A centrifuge rotor has to lift off by hand for cleaning and run true each time it goes back. Please design the piece between it and the motor shaft. Heights are above the motor's mounting face.

- **Shaft:** 12 mm, ending at 34 mm, with a flat 5 mm from the axis along its top 24 mm.
- **Rotor hub:** from 48 to 83 mm. Its bore is 16 mm down to 56.4 mm, then widens at 30° to the axis. It has a keyway for a 5 x 5 x 16 key.
- **Hand nut:** M10, blind, threaded 15 mm deep, with its face at 84 mm over a disc spring. Tightened to 1.4 N m, it pulls with about 700 N.
- **Room:** a plate's top lies at 3 mm. A rubber boot of 36 mm bore reaches up to 39 mm and mustn't be touched as the drive sways.

It turns at up to 4,750 rpm and carries 0.76 N m, plus 111 N of imbalance at 70 mm. Spilled samples and 70% ethanol reach it. Quantity: 1,000 a year.

Samples and ethanol reach this part, and nearly all of it is round, so I turn it from 303 stainless, which cuts freely. Only the keyway and two cross holes are extra.

**On the shaft.** A 12 mm bore, 26 mm deep, stands on the shaft's end, which fixes the height. Two M5 set screws press on the flat. The body is 28 mm across, so 8 mm screws end 1 mm below its surface, and the boot stays 4 mm away.

**Under the rotor.** The cone does the centring. The cylinder above it is 15.96 mm, loose enough in the 16 mm bore not to compete. At 30° the cone can't jam, since friction would have to exceed tan 30° = 0.58. The keyway is 0.04 mm tight, so the key stays behind when the rotor comes off.

**Under the nut.** The cylinder stops 3 mm below the hub's top, so the spring presses on the rotor alone. A 7.8 mm thread relief fills those 3 mm and carries 700 / 47.8 = 15 MPa. The M10 thread engages the nut by about 12 mm.

CAD program (CadQuery, mm):

```python
"""Spindle. Its lower end is z = 0, 8 mm above the motor's mounting face."""

from math import radians, tan
import cadquery as cq

SHAFT_D = 12
SHAFT_IN = 26
SPINDLE_D = 28
SPINDLE_BODY = 38
SET_SCREWS = (7, 19)
SEAT_D, SEAT_PLAY, SEAT_TOP, CONE, THREAD_D, NECK_D, NECK_L, SPINDLE_L = 16, 0.04, 72, 30, 10, 7.8, 3, 88
KEY_B = 5
KEY_L = 16
KEY_AT = 60
KEY_SUNK = 3
KEY_TIGHT = 0.04
CONE_TOP = SPINDLE_BODY + (SPINDLE_D - SEAT_D) / 2 / tan(radians(CONE))


def turned(*corners):
    """A body of revolution about z through corners (r, z)."""
    return cq.Workplane("XZ").polyline(corners).close().revolve(360, (0, 0, 0), (0, 1, 0))


seat, thread = (SEAT_D - SEAT_PLAY) / 2, THREAD_D / 2
spindle = turned((0, SHAFT_IN), (SHAFT_D / 2, SHAFT_IN), (SHAFT_D / 2, 0.5), (SHAFT_D / 2 + 0.5, 0), (SPINDLE_D / 2 - 0.5, 0),
                 (SPINDLE_D / 2, 0.5), (SPINDLE_D / 2, SPINDLE_BODY), (seat, CONE_TOP + SEAT_PLAY), (seat, SEAT_TOP - 1), (seat - 1, SEAT_TOP),
                 (NECK_D / 2, SEAT_TOP), (NECK_D / 2, SEAT_TOP + NECK_L), (thread, SEAT_TOP + NECK_L),
                 (thread, SPINDLE_L - 1), (thread - 1, SPINDLE_L), (0, SPINDLE_L))

keyway = (
    cq.Workplane("YZ", origin=(SEAT_D / 2 - KEY_SUNK, 0, KEY_AT))
    .slot2D(KEY_L - KEY_TIGHT, KEY_B - KEY_TIGHT, 90)
    .extrude(KEY_B)
)
set_screws = (
    cq.Workplane("YZ")
    .pushPoints([(0, z) for z in SET_SCREWS])
    .circle(5 / 2)
    .extrude(SPINDLE_D)
)

result = spindle.cut(keyway).cut(set_screws)
```
